The electronics box of a pool robot closes with a flat lid, and this seal keeps the water out. The box's flange has a groove 3.6 mm wide and 2.2 mm deep. It runs round a rectangle: 191.8 × 239.8 mm along its inner edge with corners of 7.9 mm, and 199 × 247 mm along its outer edge. The lid comes down flush on the flange, drawn by 20 screws outside the groove, no more than 54 mm apart. Expect 0.3 bar from outside at 3 m depth, chlorinated water, and years under compression. The lid may be opened for repair, and the seal should then go back in without adhesive. 60,000 a year.

A long seal under constant squeeze must not take a set, so I choose silicone. It is pressed as one endless ring, because a joined cord would put a joint in the leak path.

The section is 2.4 mm wide and 2.8 mm high. In a groove 2.2 mm deep the lid squeezes it by 0.6 / 2.8 = 21%, which leaves some reserve where the lid bows between screws.

Rubber moves aside but doesn't shrink, so it needs room. The section fills 6.4 of the groove's 7.9 mm², with 0.6 mm free on each side before closing. The ring measures 193 × 241 mm inside.

The two upper edges are rounded by 0.8 mm, which lowers the first closing force. The mould parts on the ring's sides, away from top and bottom, so no flash lies on a sealing face.

CAD program (OpenSCAD, mm):

```openscad
// Box gasket.

$fn = 96;

BOX_FRONT = -26;
BOX_REAR = 162;
BOX_Y = 118;
BOX_R = 6;
GASKET_IN = 2.5;
GASKET_WIDTH = 2.4;
GASKET_HIGH = 2.8;
GASKET_ROUND = 0.8;
eps = 0.01;

// Centres of the corner bends
x0 = BOX_FRONT + BOX_R;
x1 = BOX_REAR - BOX_R;
y1 = BOX_Y - BOX_R;

// The gasket's section, at its distance from the centre of a bend
module section() {
    translate([BOX_R + GASKET_IN, 0])
        hull() {
            square([GASKET_WIDTH, GASKET_HIGH - GASKET_ROUND]);
            for (x = [GASKET_ROUND, GASKET_WIDTH - GASKET_ROUND])
                translate([x, GASKET_HIGH - GASKET_ROUND])
                    circle(GASKET_ROUND);
        }
}

// A corner bend and the straight side that leads into it
module bend_and_side(length) {
    rotate_extrude(angle = 90)
        section();
    rotate([90, 0, 0])
        translate([0, 0, -eps])
            linear_extrude(length + 2 * eps)
                section();
}

module gasket() {
    translate([x1, y1, 0]) bend_and_side(2 * y1);
    translate([x0, y1, 0]) rotate(90) bend_and_side(x1 - x0);
    translate([x0, -y1, 0]) rotate(180) bend_and_side(2 * y1);
    translate([x1, -y1, 0]) rotate(270) bend_and_side(x1 - x0);
}

gasket();
```
